This piece closes one end of a toy's battery box and carries the sprung contacts of two cells, insulated from the metal round them. Heights count from the top of the 0.3 mm floor sheet, and widths from the middle of the box. The box is 69.8 mm wide inside, and the underside of its 0.3 mm roof is 30.9 mm up; both sheets may be pierced. Each contact hangs on a 3 mm rivet, 17.3 mm to either side and 26 mm up, and presses on its cell 13.5 mm up with at most 4.8 N. The supply is 3 V, in dry rooms. With two in each toy, 100,000 are needed a year.

Steel would need separate insulation at both rivets, so the board itself insulates. Vulcanised fibre 1 mm thick does this, takes a rivet without cracking, and can be cut on a cheap steel-rule die.

The two contacts press with at most 9.6 N in all. The floor takes 5.4 N of this, which bends the board with 5.4 × 26 = 140 N mm at the rivets. There the holes leave a section 63.4 mm wide and 1 mm thick, so the stress is about 13 MPa, which is low for fibre.

No screws or glue are needed. Two tongues 8 mm wide, 20 mm to either side of the middle, stand out above and below, and are caught in slots of roof and floor when the box is closed. They pass 1.15 mm beyond each sheet. The main outline fills the height between the sheets and leaves 0.1 mm at each side. The rivet holes are 3.1 mm. The board is symmetrical, so one die serves both ends.

The part in build123d (millimetres):

```python
"""End board. An insulating end of the battery box, its tongues caught in roof and floor.

y is the height, counted from 6 mm below the top of the floor sheet, which lies at y = DECK.
"""

from build123d import *

T = 0.3
FIBRE = 1.0  # vulcanised fibre
RIVET_HOLE = 3.1
DECK = 6.0
CELL_D = 34.2
BAY_Y = 47.5
BAY_L = 70.4
BAY_TOP = 37.2
CELL_Y = [BAY_Y + s * (CELL_D / 2 + 0.2) for s in (-1, 1)]
TONGUE_W = 8
TONGUE_Y = 20
CONTACT_Z = 32

with BuildPart() as board:
    with BuildSketch():
        with Locations((0, (DECK + BAY_TOP - T) / 2)):
            RectangleRounded(BAY_L - 2 * T - 0.2, BAY_TOP - T - DECK, 1)
            with GridLocations(2 * TONGUE_Y, 0, 2, 1):
                RectangleRounded(TONGUE_W, BAY_TOP - DECK + 2.6, 0.6)
        with Locations([(y - BAY_Y, CONTACT_Z) for y in CELL_Y]):
            Circle(RIVET_HOLE / 2, mode=Mode.SUBTRACT)
    extrude(amount=FIBRE)

result = board.part
```
